We are building a free-standing control cabinet, 550 mm wide and 500 deep outside, and need its floor: 120 a year.

Origin at the middle, x to the right, y to the front. The side walls stand on the floor, flush with its edges, and are welded to it. Beneath lies a 10 mm base plate, 540 x 490, which carries the feet and all the weight; it is welded on too. It has a window 60 x 290 mm, centred at x = 10, y = 20, and an M6 earth thread at x = −70, y = 170.

Five cables of 10 to 17 mm come up through that window. Each has an M25 gland with 8 mm of thread, a 29 mm hexagon below and a 3.5 mm nut above, 30 mm across flats. Dust must stay out, and each nut needs room for a spanner. The earth screw must reach the base plate.

The glands set the thickness. Their 8 mm of thread must pass the floor and still fill a 3.5 mm nut, so the floor can be 4.5 mm at most. I take 3 mm, which leaves 1.5 mm of thread to spare and holds flat when a cable is pulled.

The five holes, 25.3 mm each, stand in one row along the window's middle, at y = −95, −30, 30, 85 and 135. The closest pair is 50 mm apart. A nut measures 34.6 across its corners, so at least 15 mm stays free between two of them.

A 6.6 mm hole lets the earth screw through to the base plate's thread.

The sheet is a plain rectangle, 550 x 500, with no folds: the base plate stiffens it, and its rim stands 5 mm proud all round for the weld. DC01, laser-cut, powder-coated with the cabinet. Before coating, the M6 earth thread is plugged and a circle of 30 mm round its hole is masked on the floor's top: the earth lugs must lie on bare steel, as paint would insulate them.

The part in build123d (millimetres):

```python
"""Cabinet floor."""

from build123d import *

CABINET_W = 550
CABINET_D = 500
FLOOR_T = 3
GLAND_X = 10
GLAND_Y = {"Signal": -95, "Spindle": -30, "Motor": 30, "pendant": 85, "mains": 135}
GLAND_THREAD = 25
FLOOR_GLANDS = [(GLAND_X, y) for y in GLAND_Y.values()]
FLOOR_EARTH_AT = (-70, 170)
CLEAR = {3: 3.4, 4: 4.5, 5: 5.5, 6: 6.6, 8: 9, 10: 11}
RIGHT, LEFT, FRONT, REAR, UP, DOWN = (Vector(v) for v in ((1, 0, 0), (-1, 0, 0), (0, 1, 0), (0, -1, 0), (0, 0, 1), (0, 0, -1)))


def pierce(points, d):
    """Round holes in the open sketch."""
    with Locations(*points):
        Circle(d / 2, mode=Mode.SUBTRACT)


def edges_of(w, h):
    """The four edges of a centred rectangle, anticlockwise: bottom, right, top, left."""
    corners = [(-w / 2, -h / 2), (w / 2, -h / 2), (w / 2, h / 2), (-w / 2, h / 2)]
    return list(zip(corners, corners[1:] + corners[:1]))


def plate(outline, t, holes=()):
    """A flat cut from sheet: its corners, and holes as (points, diameter)."""
    with BuildSketch() as flat:
        Polygon(*outline, align=None)
        for points, d in holes:
            pierce(points, d)
    extrude(flat.sketch, amount=t, dir=UP)


def oblong(w, h):
    return [a for a, _ in edges_of(w, h)]


with BuildPart() as floor:
    plate(oblong(CABINET_W, CABINET_D), FLOOR_T, [(FLOOR_GLANDS, GLAND_THREAD + 0.3), ([FLOOR_EARTH_AT], CLEAR[6])])

result = floor.part
```
